- Joins the underside of a sloping soil tube to the two side plates of a small sledge, near the tube's upper end.
- Datum: the tube's lowest line, at the bracket's middle. x runs across, u down along the tube, w up, square to it.
- Tube: 50 mm outside, with a 3.2 mm hole for a fastener at the datum.
- Plates: inner faces 65.9 mm apart at the datum. Each leans in by 3.2° going up and opens by 0.6° along u.
- Plate bolts: M3, from outside, at u ±5, w 10. Once both plates are on, no tool reaches inside.
- Two 1 mm motor leads run along u under the bracket at x −17 and must be held there.
- Load: 44 N along the tube, if this bracket takes the whole push alone.
- Abrasive dust, up to 120 °C.
- Needed: ten a year.

A U of 1 mm 5052-H32 spans the gap: a web under the tube and two flanges that rise beside it, bent to the plates' lean. It is laser-cut and needs two bends.

As no tool gets inside later, the flanges carry pressed M3 nuts in 4.2 mm holes. These nuts need 4.8 mm to a free edge, and that sizes the bracket. With bolts at ±5 mm the web is 20 mm wide, and the flanges stand 16 mm high, 5 mm past the bolts.

One 3.2 mm hole takes a rivet to the tube. If the whole 44 N acts there, the web bends in its own plane: 44 × 66 / 4 over 20² / 6 gives 11 MPa, against a yield of about 190.

Two slots of 1.2 by 10 mm, 3.6 mm apart, leave a bar round which a cable tie holds the leads.

The part in build123d (millimetres):

```python
"""Top lower bracket.

The origin is on the web's underside, 1 mm below the brief's datum; x, y and z run as the brief's x, u and w.
"""

from math import atan2, cos, degrees, radians, sin, tan
from build123d import *

SHEET = 1
BEND_R = 1
CORNER_R = 2
RIVET_HOLE = 3.2
PRESS_HOLE = {2: 3.2, 3: 4.2}
PLATE_X, PLATE_LEAN, PLATE_TOE = 42.9, 3.1, 0.9
PLATE_REAR = 2.5
KNEE_Z, BROW = 37.5, (80.5, 179.5)
TUBE_OUTLET, TUBE_SLOPE = (136.8, 163.8), 27.6
TUBE_D = 50
TUBE_FLANGE, TUBE_BOLT_DROP = 16, 11
UPPER = [  # s of the middle, width, bolts and rivets from the middle
    (9.5, 30.5, (-6, 6), (-3.6, 8.6)),
    (151, 20, (-5, 5), (0,)),
    (264, 21, (-5.5, 5.5), (0,)),
]
LOWER = [
    (18.5, 20, (-5, 5), (0,)),
    (151, 21, (-5.5, 5.5), (0,)),
    (264, 21, (-5.5, 5.5), (0,)),
]
REAR_W, REAR_FLANGE, REAR_BOLT_DROP, REAR_BOLTS = 20.4, 13, 8, (-5, 5)  # flanges long enough for their pressed nuts
MIDDLE_AT, MIDDLE_SLOPE = (172.1, 71), 52.7
MIDDLE_W, MIDDLE_FLANGE, MIDDLE_BOLT_DROP, MIDDLE_BOLTS = 30, 15.7, 9.3, (-9, 9)
TIE_X, TIE_SLOT, TIE_SLOT_PITCH, MIDDLE_TIE_AT = -17.2, (1.2, 10), 3.6, -3.5


def slope(y, z, angle):
    """x across, y forward and rising at the angle, z square to both."""
    return Plane(origin=(0, y, z), x_dir=(1, 0, 0), z_dir=(0, -sin(radians(angle)), cos(radians(angle))))


def at(plane, x, y, z=0):
    return plane.from_local_coords((x, y, z))


def left(point):
    return Vector(-point.X, point.Y, point.Z)


def hand(thing, side):
    """A right-hand point or plane, or its mirror image if side is -1."""
    if side > 0:
        return thing
    return Plane(origin=left(thing.origin), z_dir=left(thing.z_dir)) if isinstance(thing, Plane) else left(thing)


def reverse(plane):
    return Plane(origin=plane.origin, x_dir=plane.x_dir, z_dir=-plane.z_dir)


def inside(frame, plane):
    """The plane in the frame's coordinates."""
    origin = frame.to_local_coords(plane.origin)
    return Plane(origin=origin, z_dir=frame.to_local_coords(plane.origin + plane.z_dir) - origin)


def across(plane, point):
    """Where a line along x through the point meets the plane."""
    point = Vector(point)
    return point + Vector((plane.origin - point).dot(plane.z_dir) / plane.z_dir.X, 0, 0)


SIDES = (1, -1)
PLATE = Plane(origin=(PLATE_X, 0, 0), z_dir=(1, tan(radians(PLATE_TOE)), tan(radians(PLATE_LEAN))))
LINING = PLATE.offset(-SHEET)
TUBE = slope(*TUBE_OUTLET, -TUBE_SLOPE)
STRAP_T = TUBE_D / 2 + SHEET
REAR_SLOPE = degrees(atan2(BROW[1] - KNEE_Z, BROW[0] - PLATE_REAR))


def seat(plane, along, height, side):
    """A bracket's own frame: on the outside of its web, z toward the flanges."""
    return Plane(origin=at(plane, 0, along, height), x_dir=(1, 0, 0), z_dir=plane.z_dir * side)


STRAPS = {  # frame, width, flange, drop of the bolts, bolts, rivets, tie
    **{f"upper {k + 1}": (seat(TUBE, s, STRAP_T, -1), w, TUBE_FLANGE, TUBE_BOLT_DROP, [-b for b in bolts], [-r for r in rivets], None)
       for k, (s, w, bolts, rivets) in enumerate(UPPER)},
    **{f"lower {k + 1}": (seat(TUBE, s, -STRAP_T, 1), w, TUBE_FLANGE, TUBE_BOLT_DROP, bolts, rivets, None if k else 0)
       for k, (s, w, bolts, rivets) in enumerate(LOWER)},
    "rear": (seat(slope(PLATE_REAR, KNEE_Z, REAR_SLOPE), REAR_W / 2, 0, -1), REAR_W, REAR_FLANGE, REAR_BOLT_DROP, REAR_BOLTS, (), None),
    "middle": (seat(slope(*MIDDLE_AT, MIDDLE_SLOPE), 0, 0, -1), MIDDLE_W, MIDDLE_FLANGE, MIDDLE_BOLT_DROP, MIDDLE_BOLTS, (), -MIDDLE_TIE_AT),
}
STRAP_BOLTS = {name: [across(PLATE, at(frame, 0, b, drop)) for b in bolts] for name, (frame, _, _, drop, bolts, _, _) in STRAPS.items()}


def bend(a, b, start, end):
    """The bend between the sheets a and b, whose normals point into it, from start to end. Gives its two edges: on a, on b."""
    radius, dot = BEND_R + SHEET / 2, a.z_dir.dot(b.z_dir)
    da, db = a.origin.dot(a.z_dir) + radius, b.origin.dot(b.z_dir) + radius
    centre = (a.z_dir * (da - db * dot) + b.z_dir * (db - da * dot)) / (1 - dot * dot)
    way = a.z_dir.cross(b.z_dir).normalized()
    ends = [centre + way * (Vector(p) - centre).dot(way) for p in (start, end)]
    section = Face(Wire.make_polygon([p - a.z_dir * r for p, r in zip((*ends, *ends[::-1]), (BEND_R, BEND_R, BEND_R + SHEET, BEND_R + SHEET))]))
    revolve(section, Axis(centre, way), a.z_dir.get_angle(b.z_dir))
    return [[p - plane.z_dir * radius for p in ends] for plane in (a, b)]


def rounded(corners):
    """A face through (x, y) or (x, y, radius) corners."""
    face = Face(Wire.make_polygon([c[:2] for c in corners]))
    for x, y, radius in (c for c in corners if len(c) > 2):
        face = face.fillet_2d(radius, [face.vertices().sort_by_distance((x, y, 0))[0]])
    return face if face.normal_at().Z > 0 else -face


def outline(plane, corners):
    """Corners in space, each a point or (point, radius), as a face for a sketch on the plane."""
    pairs = [c if isinstance(c, tuple) else (c,) for c in corners]
    return rounded([(*tuple(plane.to_local_coords(point))[:2], *radius) for point, *radius in pairs])


def wall(plane, corners):
    with BuildSketch(plane) as sketch:
        add(outline(plane, corners))
    extrude(sketch.sketch, amount=SHEET / 2, both=True)


def pierce(plane, points, diameter):
    with BuildSketch(plane) as sketch:
        with Locations([tuple(plane.to_local_coords(p))[:2] for p in points]):
            Circle(diameter / 2)
    extrude(sketch.sketch, amount=SHEET, both=True, mode=Mode.SUBTRACT)


def flange(plane, root, way, length):
    """A flange with rounded corners that leaves the bend's edge square, on the side of way."""
    along = (root[1] - root[0]).normalized()
    out = plane.z_dir.cross(along)
    out *= length if out.dot(Vector(way)) > 0 else -length
    wall(plane, [*root, (root[1] + out, CORNER_R), (root[0] + out, CORNER_R)])


name = "lower 1"

frame, width, depth, _, _, rivets, tie = STRAPS[name]
web = Plane.XY.offset(SHEET / 2)
with BuildPart() as bracket:
    edges = []
    for side in SIDES:
        cheek = reverse(inside(frame, hand(LINING, side)))
        edge, root = bend(web, cheek, *(across(cheek, (0, y, 0)) for y in (-width / 2, width / 2)))
        flange(cheek, root, (0, 0, 1), depth - BEND_R - SHEET)
        pierce(cheek, [frame.to_local_coords(hand(p, side)) for p in STRAP_BOLTS[name]], PRESS_HOLE[3])
        edges += edge[::side]
    wall(web, edges)
    if rivets:
        pierce(web, [Vector(0, r) for r in rivets], RIVET_HOLE)
    if tie is not None:
        with BuildSketch(web):
            with Locations((TIE_X, tie)), GridLocations(TIE_SLOT_PITCH, 0, 2, 1):
                SlotOverall(*TIE_SLOT[::-1], rotation=90)
        extrude(amount=SHEET, both=True, mode=Mode.SUBTRACT)

result = bracket.part
```
